Design the live axle that carries and drives two wheels of a small cart. All distances are from the axle's middle.

It runs in two sintered bushes, 6 mm bore, that reach from 46 to 56 mm on either side. A gear at one side is held by a 2 mm spring pin at 34.5 mm. The wheels' hubs start at 56.4 mm and have a slot for a loose 2 mm cross pin at 59.9 mm. Each hub has a 3 mm floor at 75.5 mm, which an M3 × 10 screw draws against the axle's end. Each tyre presses up with 30 N at 69 mm. Torque is up to 0.16 N m at 80 rpm, in a dry room. One a year; the wheels must come off with a hex key.

Between the bushes the bending moment is constant: 30 N × (69 − 51) mm = 540 N mm. The weakest section is the gear's pin hole, which leaves a modulus of about 9 mm³ and so about 60 MPa. Free-cutting steel stands that easily, and it turns, drills and taps cleanly.

The axle is 151 mm long, so that its ends meet the hubs' floors. It is ground to 5.95 mm for 0.05 mm of play in the bushes. Both ends are tapped M3 for 9 mm; the screws enter 7 mm.

The three cross holes are parallel. The gear's is 2 mm, for a spring pin that grips. The two for the wheels are 2.05 mm, so their pins slide in by hand and the torque doesn't depend on the end screws. Ends are chamfered 0.3 mm to enter the bushes.

The model, in CadQuery:

```python
"""Drive axle."""

import cadquery as cq

CHASSIS_W = 108
M3 = 3
OVER_TYRES = 160
RIM_PROUD = 0.5
AXLE_D = 5.95
AXLE_PLAY = 0.4
AXLE_THREAD = 9
AXLE_DRILL = 2.5
AXLE_DRILLED = 12
HUB_FLOOR = 3
HUB_RECESS = 2
DOG_HOLE = 2.05
DOG_INSET = 3.5
BUSH_T = 2
BUSH_CH = 0.3
HUB_Y = CHASSIS_W / 2 + BUSH_T + AXLE_PLAY  # the hubs' inner faces
AXLE_HALF = OVER_TYRES / 2 + RIM_PROUD - HUB_RECESS - HUB_FLOOR
PINION_Y = 25
PINION_W = 7
GEAR_W = 6
GEAR_HUB_L = 6
GEAR_Y = PINION_Y + (PINION_W - GEAR_W) / 2
PIN_D = 2


def make_free_axle():
    return (
        cq.Workplane("XY")
        .circle(AXLE_D / 2)
        .extrude(AXLE_HALF, both=True)
        .edges("%CIRCLE")
        .chamfer(BUSH_CH)
        .faces(">Z")
        .workplane(origin=(0, 0, 0))
        .cboreHole(AXLE_DRILL, M3, AXLE_THREAD, AXLE_DRILLED)
        .faces("<Z")
        .workplane(origin=(0, 0, 0))
        .cboreHole(AXLE_DRILL, M3, AXLE_THREAD, AXLE_DRILLED)
    )


PIN_Y, DOG_Y = GEAR_Y + GEAR_W + GEAR_HUB_L / 2, HUB_Y + DOG_INSET

pin_hole = (
    cq.Workplane("YZ")
    .center(0, PIN_Y)
    .circle(PIN_D / 2)
    .extrude(AXLE_D, both=True)
)
dog_holes = (
    cq.Workplane("YZ")
    .pushPoints([(0, -DOG_Y), (0, DOG_Y)])
    .circle(DOG_HOLE / 2)
    .extrude(AXLE_D, both=True)
)

result = make_free_axle().cut(pin_hole).cut(dog_holes)
```
